- Closes an access window beside a spinning drill chuck, keeping fingers and chips apart from it.
- The window is a 50 mm round hole through the wall of an upright cylindrical iron chamber, 88 mm outside diameter. The wall is 5 mm as cast, so its thickness varies.
- The chuck is 43 mm in diameter, on the chamber's axis, at 1,720 rpm. Nothing may touch it.
- Users take the cover off by hand at each tool change and press it back, without tools.
- Wood dust, vibration, no other load.
- Each machine has two windows: 6,000 covers a year.

Repeated snapping calls for a tough, springy plastic, so this is an injection moulding in polypropylene. The shell is 2 mm thick and curved to the chamber's 44 mm radius. At 57 mm across it overlaps the window by 3.5 mm all round.

Two legs, 8 mm wide, reach through the hole above and below its centre. Along that line, parallel to the chamber's axis, the wall's inner edge is level, so both barbs catch alike. Each barb stands about 0.6 mm past the hole's edge. Its holding side is a ramp, which lets go at a firm pull. It also takes up the cast wall's scatter, from 4.5 to about 6.2 mm. A ramp that started at the nominal 5 mm wall would leave the cover loose in a thinner one by the shortfall, 0.5 mm at a 4.5 mm wall, and it would rattle. So the ramp starts 0.6 mm nearer the shell than that. In a 5 mm wall it keeps each leg sprung inwards by about 0.2 mm.

The legs end about 35 mm from the chamber's axis, well outside the chuck's 21.5 mm radius. A finger tab stands 7 mm above the shell, with a crossbar at each end for grip.

CAD program (FreeCAD, mm):

```python
"""Chuck cover."""

import math

import FreeCAD as App
import Part
from FreeCAD import Vector

FINE_DRAFT = 1
WALL = 5
PLAY = 0.05  # comes off the diameter across the legs, so that they enter the window
CHAMBER_R = 44
WINDOW_D = 50
COVER_D, COVER_T, COVER_LEG_W, COVER_BARB = 57, 2, 8, 0.6  # a second cover shuts the far window


def turned(*points):
    """Revolves (r, z) points about z."""
    outline = [Vector(x, 0, z) for x, z in points]
    face = Part.Face(Part.makePolygon(outline + outline[:1]))
    return face.revolve(Vector(0, 0, 0), Vector(0, 0, 1), 360)


r, wall = (WINDOW_D - PLAY) / 2, CHAMBER_R - WALL - 0.2
draft = math.tan(math.radians(FINE_DRAFT))

# two barbed legs, whose ramps take up cast walls from 4.5 to 6.2 mm and let go at a pull
top, bottom = COVER_LEG_W / 2, COVER_LEG_W / 2 - 12 * draft
leg_sides = Part.Face(Part.makePolygon([
    Vector(-top, -COVER_D / 2, CHAMBER_R + 1),
    Vector(top, -COVER_D / 2, CHAMBER_R + 1),
    Vector(bottom, -COVER_D / 2, CHAMBER_R - 11),
    Vector(-bottom, -COVER_D / 2, CHAMBER_R - 11),
    Vector(-top, -COVER_D / 2, CHAMBER_R + 1),
])).extrude(Vector(0, COVER_D, 0))
legs = turned(
    (r - 1.25, wall - 4),
    (r - 0.4, wall - 4),
    (r + COVER_BARB, wall - 1.2),
    (r, wall + 0.6),  # the ramp starts early, for a wall thinner than WALL
    (r, CHAMBER_R + 1),
    (r - 1.45, CHAMBER_R + 1),
).common(leg_sides)


# finger tab
def tab_section(h):
    """Outline of the tab at h above CHAMBER_R + 1, with round inner corners."""
    d = h * draft
    z = CHAMBER_R + 1 + h
    x_out, y_out = (10.5 + 2.4) / 2 - d, 13 / 2 - d
    x_in, y_in = (10.5 - 2.4) / 2, 2 / 2
    m = d * math.sqrt(0.5)

    def line(a, b):
        return Part.LineSegment(Vector(*a, z), Vector(*b, z)).toShape()

    def arc(a, b, c):
        return Part.Arc(Vector(*a, z), Vector(*b, z), Vector(*c, z)).toShape()

    edges = [line((x_out, -y_out), (x_out, y_out))]
    # half of the outline, then the same turned by 180 degrees
    for s in (1, -1):
        if s == -1:
            edges.append(line((-x_out, y_out), (-x_out, -y_out)))
        edges += [
            line((s * x_out, s * y_out), (s * (x_in + d), s * y_out)),
            line((s * (x_in + d), s * y_out), (s * (x_in + d), s * y_in)),
            arc(
                (s * (x_in + d), s * y_in),
                (s * (x_in + m), s * (y_in - m)),
                (s * x_in, s * (y_in - d)),
            ),
            line((s * x_in, s * (y_in - d)), (-s * x_in, s * (y_in - d))),
            arc(
                (-s * x_in, s * (y_in - d)),
                (-s * (x_in + m), s * (y_in - m)),
                (-s * (x_in + d), s * y_in),
            ),
            line((-s * (x_in + d), s * y_in), (-s * (x_in + d), s * y_out)),
            line((-s * (x_in + d), s * y_out), (-s * x_out, s * y_out)),
        ]
    return Part.Wire(edges)


# starts inside the cover's thickness
tab = Part.makeLoft([tab_section(0.4), tab_section(8)], True, True)

# z points out of the window, y along the chamber's axis
start, along = Vector(0, -COVER_D, 0), Vector(0, 1, 0)
cover = (
    Part.makeCylinder(CHAMBER_R + COVER_T, 2 * COVER_D, start, along)
    .cut(Part.makeCylinder(CHAMBER_R, 2 * COVER_D, start, along))
    .common(
        turned(
            (0, CHAMBER_R - 12),
            (COVER_D / 2, CHAMBER_R - 12),
            ((COVER_D - 0.6) / 2, CHAMBER_R + 4),
            (0, CHAMBER_R + 4),
        )
    )
    .fuse(legs)
    .fuse(tab)
    .removeSplitter()
)

result = cover
Part.show(result)
```
